Two parallel shafts in a robot's hand, 120 mm apart, must turn at the same speed in opposite directions. One gear design goes on both.

Each shaft is 17 mm in diameter and stands 35 mm out of its bearing. The bearing is a sealed 6203, sunk 4 mm deep in a 40 mm bore. Take the bearing's face as zero. A key 5 × 5 × 20 is centred at 15. The housing's face lies at 12 and can't be cut away under the gears. A cover closes the space: its floor is at 38, and its wall runs 65 mm from each shaft's centre.

Peak torque is 46 N m, reversing, at about 1,650 rpm in packed grease. Backlash should be 0.2 mm, because the flanks won't be ground after hardening. That makes 300 gears a year.

Equal gears 120 mm apart have a pitch diameter of 120. With module 2 that is 60 teeth and a tip diameter of 124, which clears the cover's wall by 3 mm.

The teeth are 12 wide, from 13 to 25, so they run 1 mm above the housing's face. The tooth force is 46 / 0.060 = 770 N, which bends the roots with about 770 / (12 × 2 × 0.42) = 76 MPa.

The key is the tighter spot. On a 17 mm shaft it carries 5.4 kN, and the hub's side of it bears about 180 MPa. The hub therefore runs the shaft's full 35 mm and covers the whole key. It is 31 across, rests on the bearing's inner ring and ends 3 mm short of the cover. An M5 set screw at 30 stops it from creeping off.

The hub's first 1 mm is turned down to 24 mm, because a sealed 6203's inner ring is only about that wide. At the hub's full width the flat of its end would be 30 mm across, so 3 mm of it all round would lie over the seal, which stands still, and could rub it. The key starts 5 mm from the bearing, so the narrow end takes none of its load.

The gear is turned, broached and hobbed in 16MnCr5, case hardened, and ground only in its bore.

CAD program (build123d, mm):

```python
"""Wrist spur gear. The bearing's face lies at z = 110, and the cover toward +z."""

import math
from typing import NamedTuple
from build123d import *

SLIP_PLAY = 0.05


def polar(radius, angle):
    return radius * math.cos(math.radians(angle)), radius * math.sin(math.radians(angle))


def evenly(count, first=0):
    return [first + 360 * k / count for k in range(count)]


PITCH = {3: 0.5, 4: 0.7, 5: 0.8, 6: 1, 8: 1.25, 10: 1.5, 12: 1.75, 16: 2}
TAP_DRILL = {3: 2.5, 4: 3.3, 5: 4.2, 6: 5, 8: 6.8, 10: 8.5, 12: 10.2, 16: 14}
DRILL_POINT = 0.3  # height of a 118 degree point, in diameters


def half_section(points):
    return Face(Wire.make_polygon([(r, 0, z) for r, z in points]))


def revolved(points):
    return Solid.revolve(half_section(points), 360, Axis.Z)


class Bore(NamedTuple):
    """Drilled holes. Each place lies at a mouth and looks out of it."""
    places: list
    d: float
    depth: float
    blind: bool = False
    tap: int = 0
    tap_depth: float = 0
    reamed: bool = False
    fine: float = 0  # the thread's pitch, where it is not the coarse one

    @property
    def drill(self):
        return self.d - (0.2 if self.d < 13 else 0.5) * self.reamed

    def cutters(self):
        side = [((self.tap or self.d) / 2, 0), ((self.tap or self.d) / 2, -self.depth)]
        if self.tap and self.blind:
            side = [side[0], (self.tap / 2, -self.tap_depth), (self.d / 2, -self.tap_depth), (self.d / 2, -self.depth)]
        elif self.reamed and self.blind:
            side += [(self.drill / 2, -self.depth)]
        hole = revolved([(0, 0), *side, (0, -self.depth - DRILL_POINT * self.drill * self.blind)])
        return [place * hole for place in self.places]


def tapped(places, size, depth, blind=False):
    return Bore(places, TAP_DRILL[size], depth + 2 * PITCH[size] * blind, blind, size, depth)


def cutters(features):
    return [solid for feature in features for solid in feature.cutters()]


def profile(outside, inside=(), edge=0.5):
    """Half section of a turned piece. Each side is its first z and then (diameter, up to z) rows; outer corners are chamfered."""
    def side(z, *rows):
        points = []
        for d, end in rows:
            points += [(d / 2, z), (d / 2, end)]
            z = end
        return points
    outer = side(*outside)
    corners = outer + (side(*inside) if inside else [(0, outer[0][1]), (0, outer[-1][1])])[::-1]
    points = []
    for before, here, after in zip(corners[-1:] + corners, corners, corners[1:] + corners[:1]):
        a, b = Vector(here) - Vector(before), Vector(after) - Vector(here)
        if here[0] and a.cross(b).Z > 0 and min(a.length, b.length) > 1.6 + edge:
            points += [tuple(Vector(here) - a.normalized() * edge)[:2], tuple(Vector(here) + b.normalized() * edge)[:2]]
        else:
            points.append(here)
    return points


def slot(x0, x1, radius):
    ends = [Edge.make_three_point_arc((x, -way * radius), (x + way * radius, 0), (x, way * radius)) for x, way in ((x0, -1), (x1, 1))]
    return Face(Wire([ends[0], Edge.make_line(ends[0] @ 1, ends[1] @ 0), ends[1], Edge.make_line(ends[1] @ 1, ends[0] @ 0)]))


class Key(NamedTuple):
    """DIN 6885 parallel key, on the +x side of its shaft."""
    width: float
    height: float
    length: float
    sunk: float

    def top(self, shaft):
        return shaft / 2 - self.sunk + self.height

    def way(self, shaft, z0, z1):
        return Solid.make_box(self.top(shaft) + 0.2, self.width, z1 - z0, Plane((0, -self.width / 2, z0)))

    def place(self, shaft, z):
        return Location(Plane((shaft / 2 - self.sunk, 0, z), (0, 0, 1), (1, 0, 0)))

    def solid(self):
        half = (self.length - self.width) / 2
        return Solid.extrude(slot(-half, half, self.width / 2), (0, 0, self.height))


SMALL_KEY = Key(5, 5, 20, 3)
PRESSURE_ANGLE = 20
SPUR_BACKLASH = 0.1


def tooth_half_angle(module, teeth, radius, backlash):
    involute = lambda angle: math.tan(angle) - angle
    pitch_r = module * teeth / 2
    base_r = pitch_r * math.cos(math.radians(PRESSURE_ANGLE))
    return (math.pi * module / 2 - backlash) / (2 * pitch_r) + involute(math.radians(PRESSURE_ANGLE)) - involute(math.acos(min(base_r / radius, 1)))


class Spur(NamedTuple):
    module: float
    teeth: int
    z0: float
    z1: float

    @property
    def tip(self):
        return self.module * (self.teeth + 2)

    def gaps(self):
        root, tip = self.tip / 2 - 2.25 * self.module, self.tip / 2 + 0.2
        start = max(root, self.module * self.teeth / 2 * math.cos(math.radians(PRESSURE_ANGLE)))
        half = lambda r: 180 / self.teeth - math.degrees(tooth_half_angle(self.module, self.teeth, r, SPUR_BACKLASH))
        edges = []
        for way in (1, -1):
            edges.append(Edge.make_three_point_arc(*(polar(r, way * half(r)) for r in (start, (start + tip) / 2, tip))))
            if start > root:
                edges.append(Edge.make_line(polar(root, way * half(root)), polar(start, way * half(start))))
        edges += [Edge.make_line(polar(r, half(r)), polar(r, -half(r))) for r in (root, tip)]
        gap = Solid.extrude(Face(Wire(edges)), (0, 0, self.z1 - self.z0))
        return [Pos(0, 0, self.z0) * Rot(0, 0, angle) * gap for angle in evenly(self.teeth, 180 / self.teeth)]


class Hub(NamedTuple):
    """A keyed bore from z0 to z1, with a set screw opposite the key."""
    bore: float
    outer: float
    key: Key
    z0: float
    z1: float
    screw: int
    screw_z: float
    screw_length: int
    play: float = SLIP_PLAY

    def thread(self):
        mouth = Location(Plane((-self.outer / 2, 0, self.screw_z), (0, 0, 1), (-1, 0, 0)))
        return tapped([mouth], self.screw, (self.outer - self.bore) / 2 + 2)

    def cutters(self):
        return [self.key.way(self.bore, self.z0, self.z1), *self.thread().cutters()]

    def screw_place(self):
        top = -(self.bore - self.play) / 2 - self.screw_length
        return Location(Plane((top, 0, self.screw_z), (0, 0, 1), (-1, 0, 0)))


def turned(section, *features, teeth=None):
    with BuildPart() as part:
        revolve(half_section(section), Axis.Z)
        if features:
            add(cutters(features), mode=Mode.SUBTRACT)
        if teeth:
            add(teeth.gaps(), mode=Mode.SUBTRACT)
    return part.part


WRIST_SHAFT_D = 17
WRIST_SPUR = Spur(2, 60, 123, 135)
SPUR_HUB = Hub(WRIST_SHAFT_D, 31, SMALL_KEY, 110, 145, 5, 140, 8)
SPUR_HUB_FOOT = (24, 1)  # diameter and height: it rests on the bearing's inner ring and keeps the hub off the seal
WRIST_SPUR_SECTION = profile((SPUR_HUB.z0, (SPUR_HUB_FOOT[0], SPUR_HUB.z0 + SPUR_HUB_FOOT[1]), (SPUR_HUB.outer, WRIST_SPUR.z0), (WRIST_SPUR.tip, WRIST_SPUR.z1), (SPUR_HUB.outer, SPUR_HUB.z1)), (SPUR_HUB.z0, (SPUR_HUB.bore, SPUR_HUB.z1)))

result = turned(WRIST_SPUR_SECTION, SPUR_HUB, teeth=WRIST_SPUR)
```
